A lifting strut pushes up on a lever through a pivoted end, which is your part. Take the flat top of the strut's barrel as datum.

The barrel is brass, 20 mm in diameter, with a raised pilot in its middle, 10 mm in diameter and 2.5 mm high. The strut's screw can rise through the pilot to 2.75 mm. The lever's pivot lies 15.5 mm above the datum, across the strut. Its drum is 21.5 mm in diameter and 22.1 mm wide over its bushes, and 8 mm rods leave it on both sides, tilting from 2° one way to 18° the other. The pin is 7.95 mm, with shoulders 26.8 mm apart for its nuts.

Thrust is up to 620 N when a student leans on the arm. The end must never turn on the barrel, or the pivot binds. Slow hand motion, indoors. Make 200 a year.

A U of 2 mm DC01, laser-cut and bent, reaches round the drum and leaves both sides open for the rods. The inside is 22.4 mm, which gives the drum 0.3 mm of play. Outside it is 26.4 mm, so the nuts seat on the pin and not on the cheeks.

The cheeks are 21 mm wide with round ends, 26 mm high overall. Each pin hole carries 310/(8 × 2) = 19 MPa. The cheeks stand just outside the barrel's edge, so the web bends. The barrel is round, so I count only half the web's width: 310 N × 2.5 mm over 7 mm³ is about 110 MPa, which soft sheet takes.

A 10.2 mm hole in the web centres on the pilot and lets the screw's tip through. The web is silver brazed to the pilot and the barrel's top, so it cannot turn. The 8 mm pivot holes are reamed in line after brazing, which removes any error from bending and heat.

The drum clears the web by 2.75 mm.

CAD program (build123d, mm):

```python
"""Strut clevis."""

from build123d import *

SHEET_ROOM = 0.4  # room along a pivot for the coat and oversize of a pair of cheeks or links
SHEET, BEND_R = 2, 1
NARROW = 18  # inside width of the arm's narrower pivots
WIDE = NARROW + 2 * SHEET + SHEET_ROOM  # inside this clevis: the narrow width, two sheets and their room
CLEVIS_W = 21
CLEVIS_PIN = 15.5  # from the web's outer face to the pivot
WIDE_PILOT_D = 10
PILOT_PLAY = 0.2
BORE = 8
UP = (Align.CENTER, Align.CENTER, Align.MIN)


def channel_section(plane, inside, legs):
    """A U bent from sheet; the web's outer face lies on the plane's x axis."""
    with BuildSketch(plane) as section:
        Rectangle(inside + 2 * SHEET, legs, align=(Align.CENTER, Align.MIN))
        fillet(section.vertices().group_by(Axis.Y)[0], BEND_R + SHEET)
        with Locations((0, SHEET)):
            Rectangle(inside, legs, align=(Align.CENTER, Align.MIN), mode=Mode.SUBTRACT)
        fillet([corner for corner in section.vertices() if abs(corner.Y - SHEET) < 1e-6], BEND_R)
    return section.sketch


def yoke(inside, width, height, pilot):
    """A U with round ends: the web on z = 0, a cheek to each side in y."""
    with BuildPart() as u:
        extrude(channel_section(Plane.YZ, inside, height), amount=width / 2, both=True)
        with BuildSketch(Plane.XZ):
            SlotOverall(2 * height, width, rotation=90)
        extrude(amount=inside, both=True, mode=Mode.INTERSECT)
        Cylinder((pilot + PILOT_PLAY) / 2, SHEET, align=UP, mode=Mode.SUBTRACT)
    return u.part


pin_height = CLEVIS_PIN
pilot = WIDE_PILOT_D

with BuildPart() as clevis:
    add(yoke(WIDE, CLEVIS_W, pin_height + CLEVIS_W / 2, pilot))
    with Locations(Plane((0, 0, pin_height), z_dir=(0, 1, 0))):
        Hole(BORE / 2)

result = clevis.part
```
